A dealer now and then puts a key through an opening in the front of a banjo's peghead to straighten the neck, and this part hides that opening the rest of the time. Taking the middle of the nut's back edge as datum, the opening is 10 mm wide with round ends and runs from 2 to 29.5 mm, in a 2 mm facing on 13 mm of wood. Strings pass as low as 4.7 mm above the facing, and tuner washers 14 mm across sit 18.7 mm to each side at 48 mm; 2,000 covers are needed a year.

The cover carries no load, so a flat plate of black ABS, 1.5 mm thick and laser cut from sheet, is enough and needs no mould.

It has to come off and go back many times, so I hold it with three small screws rather than glue or clips. Their heads are 1.8 mm high, which makes 3.3 mm with the plate and leaves 1.4 mm under the lowest string. Two sit beside the opening, 8.5 mm from the centre line, and one beyond its far end at 32.5 mm, where all three find solid wood. The holes are 2.4 mm for 2.2 mm screws.

The outline is a bell, 25 mm wide at the nut to take in the two side screws, then narrowing to 11 mm at 36 mm. That covers the opening all round and stays well clear of the tuner washers.

CAD program (CadQuery, mm):

```python
"""Rod cover."""

import cadquery as cq

COVER_T, COVER_SCREWS = 1.5, [(-8.5, 6), (8.5, 6), (0, 32.5)]

cover = (
    cq.Workplane("XY")
    .polyline([(-12.5, 1.5), (12.5, 1.5), (7.5, 20), (5.5, 36), (-5.5, 36), (-7.5, 20)])
    .close()
    .extrude(COVER_T)
)

# waist, bottom and top corners
cover = cover.edges("|Z").edges(">>Y[1]").fillet(40)
cover = cover.edges("|Z").edges("<Y").fillet(1.5)
cover = cover.edges("|Z").edges(">Y").fillet(5)

cover = (
    cover.faces(">Z")
    .workplane(origin=(0, 0, 0))
    .pushPoints(COVER_SCREWS)
    .hole(2 * 1.2)
)

result = cover
```
